This is the inboard half of a drone arm's folding joint. The halves meet at x = 0; x runs outward on the arm tube's axis, z up.

- A 35 mm tube with a 32 mm bore comes from inboard and ends at x = -19. Its wall has two M3 threads at x = -36, 40° to either side of straight down. It must be removable and must not turn.
- The outboard half brings a 14 mm high tongue, 5 mm in radius, on an upright 5 x 22 mm pin at y = -14. It folds toward -y, and your half stops it at 132°; beyond the pin, its own face leans back 66°.
- A hand-turned sleeve locks the joint. Its M44 x 1.5 thread lies from x = -20.5 to -10, with a 42.1 mm bore outboard and a 44.6 mm mouth inboard to x = -25. It must not shake loose.
- A 10 x 5.5 mm flat cable and a 6 mm hose pass through.

Full thrust bends the joint with 55 N m; unlocked, the arm's weight gives 5 N m. 800 a year.

Thread, pilot and tube socket must share one axis, so the piece is turned from 7075-T6 and the knuckle is then milled. The hard alloy suits the thin places: fork ears 3.9 mm thick, and 2.5 mm of wall round the pin, which the barrel's curve thins to 1.7 mm where the press fit ends and to 0.9 mm at the hole's mouth.

At full thrust the sleeve pulls on the thread with up to 55 / 0.021 = 2.6 kN, spread round the 44 mm ring, from which the stop's slope cuts less than a fifth on the pin's side. Behind the thread, a 41 mm groove holds a 2 mm O-ring. The sleeve's mouth leaves it 1.8 mm, and that squeeze stops the sleeve running back.

The tube sits 42 mm deep. A slit ear below, with two M3 screws, clamps it, and two countersunk key screws stop it turning.

The fork is 14.2 mm high for the 14 mm tongue, and the pin is pressed into 4.98 mm holes. Beside the pin the bore narrows to 20 mm, enough for cable and hose one above the other. Beyond the pin the face leans back 66°, half the fold, and is the stop.

The part in build123d (millimetres):

```python
"""Mirrored inner hinge."""

import math
from functools import cache
from build123d import *

TUBE_D, TUBE_WALL = 35, 1.5
TUBE_BORE, SOCKET_D = TUBE_D - 2 * TUBE_WALL, TUBE_D + 0.1
CLEAR = {3: 3.4, 4: 4.5, 5: 5.5}
SUNK = {3: 6.8, 4: 9}  # countersinks for ISO 10642 heads
DOWN = (Align.CENTER, Align.CENTER, Align.MAX)
SIDES = (1, -1)


def aim(at, way):
    """A place whose z axis points that way."""
    return Plane(Vector(at), z_dir=Vector(way)).location


def ring_of(radius, count, start=0):
    turns = [math.radians(start + 360 * k / count) for k in range(count)]
    return [(radius * math.cos(a), radius * math.sin(a)) for a in turns]


def outline(points, plane=Plane.XY):
    """A polygon as a face; a third number rounds that corner."""
    with BuildSketch(plane) as sketch:
        Polygon(*[p[:2] for p in points], align=None)
        for x, y, radius in (p for p in points if len(p) > 2):
            fillet(sketch.vertices().sort_by_distance((x, y, 0))[0], radius)
    return sketch.sketch


def bored(places, d, depth):
    with Locations(*places):
        Cylinder(d / 2, depth, align=DOWN, mode=Mode.SUBTRACT)


FOLD = {"front": 132, "rear": 130.77}
COLLAR_D = 39.5
BARREL_D = 42
BEAD_D = 46
HINGE_BORE = 20
PIN_Y = 14
PIN_D = 5
PIN_LONG = 22
PIN_PRESS = 0.02
KNUCKLE_R = 5
KNUCKLE_ROOT = 2.1
KNUCKLE_ROOM = 7.1
FORK = 14.2
FORK_DEEP = 10
FORK_R = 3.1
LEAD_IN = 0.5
LOCK_D = 44
LOCK_THREAD = (-21.5, -10)
GROOVE_D = 41
BEAD = (-29, -25.5)
INNER_END = -61
INNER_SEAT = -19
EAR_WIDE, EAR_LOW, EAR_END, EAR_SCREWS, EAR_Z, EAR_SLIT, SLIT_D, SLIT_CENTRE = 12, -28, -43, (-56.5, -47.5), -24, 1.5, 50, (-52, -36)
INNER_KEYS = [(-36, 230), (-36, 310)]
KEY_SINK = 0.3  # the heads lie this far under the collar's crown


def radial(key, radius):
    """The point of a key screw's axis at this radius, and the way out of the tube."""
    x, (y, z) = key[0], ring_of(1, 1, key[1])[0]
    return (x, radius * y, radius * z), (0, y, z)


def knuckle_sketch(way):
    """Plan of the half that lies toward way: the face that shuts, the knuckle, and the slope that stops the fold."""
    rise = 15
    run = rise * math.tan(math.radians(FOLD["front"] / 2))
    with BuildSketch() as plan_view:
        corners = [(0, -40), (70, -40), (70, PIN_Y + rise), (run, PIN_Y + rise), (0, PIN_Y)]
        Polygon(*[(way * x, y) for x, y in corners[::way]], align=None)
        with Locations((0, PIN_Y)):
            Circle(KNUCKLE_R)
        fillet([v for v in plan_view.vertices() if abs(math.hypot(v.X, v.Y - PIN_Y) - KNUCKLE_R) < 0.01 and way * v.X > -0.01 and abs(v.Y - PIN_Y) > 1], KNUCKLE_ROOT)
    return plan_view.sketch


def pin_ends(height):
    return [aim((0, PIN_Y, way * height), (0, 0, way)) for way in SIDES]


def key_seats(keys):
    """Countersunk holes through a collar."""
    with Locations(*[aim(*radial(key, COLLAR_D / 2)) for key in keys]):
        Cone(CLEAR[3] / 2, SUNK[3] / 2 + KEY_SINK, (SUNK[3] - CLEAR[3]) / 2 + KEY_SINK, align=DOWN, mode=Mode.SUBTRACT)
        Cylinder(CLEAR[3] / 2, 4, align=DOWN, mode=Mode.SUBTRACT)


def inner_bore():
    """As (x, radius), from the tube's end."""
    socket, wide = SOCKET_D / 2, TUBE_BORE / 2
    return [(INNER_END, socket + 0.5), (INNER_END + 0.5, socket), (INNER_SEAT, socket), (INNER_SEAT, wide), (-17, wide), (-11, HINGE_BORE / 2)]


def inner_outside():
    """As (x, radius), from the bead to the knuckle: O-ring groove, thread and pilot."""
    bead, lock, groove, barrel = BEAD_D / 2, LOCK_D / 2, GROOVE_D / 2, BARREL_D / 2
    return [(BEAD[0], bead), (BEAD[1], bead), (BEAD[1], groove), (LOCK_THREAD[0], groove), (LOCK_THREAD[0], lock), (LOCK_THREAD[1] - 1, lock), (LOCK_THREAD[1], barrel), (KNUCKLE_R + 0.5, barrel)]


@cache
def make_inner_hinge():
    section = outline([*inner_bore(), (KNUCKLE_R + 0.5, HINGE_BORE / 2), *inner_outside()[::-1], (BEAD[0], COLLAR_D / 2), (INNER_END, COLLAR_D / 2)])
    knuckle = knuckle_sketch(-1)
    with BuildPart() as half:
        revolve(section, Axis.X)
        extrude(knuckle, amount=30, both=True, mode=Mode.INTERSECT)
        with BuildSketch(Plane.YZ.offset(INNER_END)) as ear:
            Circle(COLLAR_D / 2)
            with Locations((0, EAR_LOW / 2)):
                RectangleRounded(EAR_WIDE, -EAR_LOW, 1.5)
            fillet([v for v in ear.vertices() if -20 < v.Y < -15], 3.1)
            Circle(COLLAR_D / 2 - 0.5, mode=Mode.SUBTRACT)
        extrude(amount=EAR_END - INNER_END)
        with BuildSketch(Plane.XZ):
            RectangleRounded(2 * FORK_DEEP, FORK, FORK_R)
        extrude(amount=-30, mode=Mode.SUBTRACT)
        bored(pin_ends(30), 2 * KNUCKLE_ROOM, 30 - PIN_LONG / 2)
        with Locations(*pin_ends(PIN_LONG / 2)):
            CounterSinkHole((PIN_D - PIN_PRESS) / 2, PIN_D / 2 + LEAD_IN, PIN_LONG / 2, 90)
        with BuildSketch(Plane.XZ):
            with Locations((SLIT_CENTRE[0] - 20, SLIT_CENTRE[1])):
                SlotCenterToCenter(40, SLIT_D)
        extrude(amount=EAR_SLIT / 2, both=True, mode=Mode.SUBTRACT)
        screws = [aim((x, EAR_WIDE / 2, EAR_Z), (0, 1, 0)) for x in EAR_SCREWS]
        bored(screws, CLEAR[3], EAR_WIDE / 2)
        bored(screws, 3, EAR_WIDE)
        key_seats(INNER_KEYS)
    return half.part


other_hand = mirror(make_inner_hinge(), Plane.XZ)
with BuildPart() as half:
    add(other_hand)

result = half.part
```
